When a tracked robot climbs stairs, a nose can press on the track's free run with 500 N, and a guide must back the track there; 160 are needed a year, in mud and grit. It rests on five posts, 7 mm wide, centred at 0, 30, 70, 110 and 130 mm along the run and 8, 14, 8, 14 and 8 long, whose tops lie 7 mm under the track's inner face; the second and fourth have M3 threads. Down the track's middle run drive lugs 16 wide and 3 high, and rows of guide horns start 14.5 each side of the middle. Sprocket and idler leave the run free from -30 to 155.

The track slides over this piece in dirt, so it is made of acetal, which runs without grease and does not rust. It is milled from sheet; its plain outline needs no mould.

The guide is 27 mm wide, which leaves 1 mm to the horns on each side, so they also keep the track from wandering off. Its top stands 0.2 mm under the track and touches only under load. A groove 18 mm wide and 3.3 mm deep lets the drive lugs pass with 0.5 mm beneath them.

At 143 mm long it covers all five posts. The widest gap between them is 29 mm. As a simple beam over that gap, 500 N gives 3,600 Nmm, and the channel section sees about 40 MPa, against some 65 at yield.

Two countersunk M3 screws in the groove hold it. Their heads lie below the lugs, and both sit over posts, so they do not weaken the free spans.

The part in CadQuery (millimetres):

```python
"""Track guide. X runs along the track and Y toward it: the first post is centred at X = 65, the track's inner face is at Y = 81, and its middle is at Z = 0."""

import cadquery as cq

DRUM_R = 81
LUG_R = 3
LUG_W = 16
HORN_Z = (14.5, 20.5)
SPACER_ROW = (75, 115, 155, 195)
GUIDE_ROW = (95, 175)
GUIDE_T = 7
CLEAR = {2: 2.4, 3: 3.4, 4: 4.5, 5: 5.5, 6: 6.6}

start, end, top = SPACER_ROW[0] - 15, SPACER_ROW[-1] + 8, DRUM_R - 0.2
bottom = DRUM_R - GUIDE_T
floor = DRUM_R - LUG_R - 0.5

pocket = cq.Workplane("XY", origin=(start, floor, 0)).box(
    end - start, top - floor, LUG_W + 2, centered=(False, False, True)
)

guide = (
    cq.Workplane("XY", origin=(start, bottom, 0))
    .box(end - start, top - bottom, 2 * (HORN_Z[0] - 1), centered=(False, False, True))
    .edges("|Y")
    .fillet(3)
    .cut(pocket)
    .copyWorkplane(cq.Workplane("ZX", origin=(0, floor, 0)))
    .pushPoints([(0, t) for t in GUIDE_ROW])
    .cskHole(CLEAR[3], 2.24 * 3, 90)  # ISO 10642
)

result = guide
```
